Join the top of a round mast to the belly of a wing-shaped crossbar that carries a boat's lamp and antennas, about 2 kg in all. The mast is 38.1 mm across; its axis is 70 mm behind the bar's leading edge, and its end is 48 mm below the bar's flat top. The bar is 150 mm in chord and 42 mm deep, round below, with a wall of about 4 mm there that can be tapped. Five cables pass from mast to bar. In a capsize the bar is pushed sideways by 200 N. Salt spray and sun; 100 a year.

A round tube has to meet a curved belly, and at 100 a year a printed PA12 piece gives that shape without a tool.

- **Socket:** 38.3 mm bore, 34 mm deep, for a bonded joint. The wall at its mouth is 4.3 mm, but only 2.0 mm where the 8 mm ways to the four screw heads groove it. The side load acts about 44 mm above the socket's middle, so it brings 9 N·m, or about 1.2 MPa at the socket's ends. Across the bore that pulls on two walls; at 2.0 mm each they see 1.2 × 38.3 / (2 × 2.0), about 12 MPa, and printed PA12 bears about 45.
- **Shoulder:** the bore steps to 28 mm, which stops the tube and leaves a way for the cables.
- **Flare:** the neck widens to an oval that fits the belly with 0.1 mm to spare, and ends in a blunt rim where a feather edge would chip.
- **Screws:** four M4 from below, 26 × 43 mm apart, with flat seats for their heads.

The part in CadQuery (millimetres):

```python
"""Mast collar."""

import cadquery as cq

BOND = 0.1
TUBE_D = 38.1
BAR_CHORD = 150
BAR_T = 42
BAR_LINE = 70
ARCH_BAR_L = 866
COLLAR_H, COLLAR_SEAT = 82, 48  # below the crossbar's top
Z = cq.Vector(0, 0, 1)

BAR_BELLY = [((0, -4), (0, -28), (22, -BAR_T), (58, -BAR_T)), ((58, -BAR_T), (95, -BAR_T), (125, -24), (BAR_CHORD, -3))]


def belly_points(inside, steps=8):
    curves = [cq.Edge.makeBezier([cq.Vector(*p) for p in points]) for points in BAR_BELLY]
    places = [(curves[0], k / steps) for k in range(steps)] + [(curves[1], k / steps) for k in range(steps + 1)]
    points = [c.positionAt(t) + Z.cross(c.tangentAt(t)) * inside for c, t in places]
    return [(p.x, p.y) for p in points]


def bar_stock(gap=BOND):
    """What a fitting leaves free for the crossbar."""
    points = belly_points(-gap)
    (x0, y0), (x1, y1) = points[0], points[-1]
    return (
        cq.Workplane("YZ")
        .workplane(offset=-ARCH_BAR_L)
        .spline(points)
        .lineTo(x1, y1 + 20)
        .lineTo(x0, y0 + 20)
        .close()
        .extrude(2 * ARCH_BAR_L)
    )


SEAT_DROP = 56  # the collars' screw heads, below the crossbar's top
depth = COLLAR_H - COLLAR_SEAT
centre = (0, BAR_LINE - 3)
size = (74, 96)


def screws(d, length):
    """Cylinders on the screws' lines, from the seats of their heads."""
    return (
        cq.Workplane("XY", origin=(0, BAR_LINE, -SEAT_DROP))
        .rarray(26, 43, 2, 2)
        .circle(d / 2)
        .extrude(length)
    )


neck, top = cq.Vector(0, BAR_LINE, -COLLAR_H), cq.Vector(*centre, -22)
rise, wires = Z * (top.z - neck.z), []
for t, flare in ((0, 0), (0.25, 0.07), (0.5, 0.3), (0.75, 0.68), (1, 1.1)):
    place = neck + rise * t + (top - neck - rise) * (t * t)
    radii = [23.5 + (s / 2 - 23.5) * flare + extra for s, extra in zip(size[::-1], (0.2, 0))]
    wires.append(cq.Wire.makeEllipse(*radii, place, Z, cq.Vector(0, 1, 0)))

socket = cq.Workplane(obj=cq.Solid.makeLoft(wires)).cut(bar_stock(1))

# a blunt rim in place of a feather edge
rim = cq.Solid.extrudeLinear(socket.faces(">Z").val(), Z * 3)
socket = socket.union(cq.Workplane(obj=rim))

socket = socket.union(screws(8.4, 24))  # seats for the screws' heads
socket = socket.cut(bar_stock())

tube = cq.Workplane("XY", origin=(0, BAR_LINE, -COLLAR_H)).circle((TUBE_D + 0.2) / 2).extrude(depth)
bore = cq.Workplane("XY", origin=(0, BAR_LINE, -COLLAR_SEAT)).circle(28 / 2).extrude(40)
socket = socket.cut(tube).cut(bore).cut(screws(4.5, 40)).cut(screws(8, -40))

result = socket
```
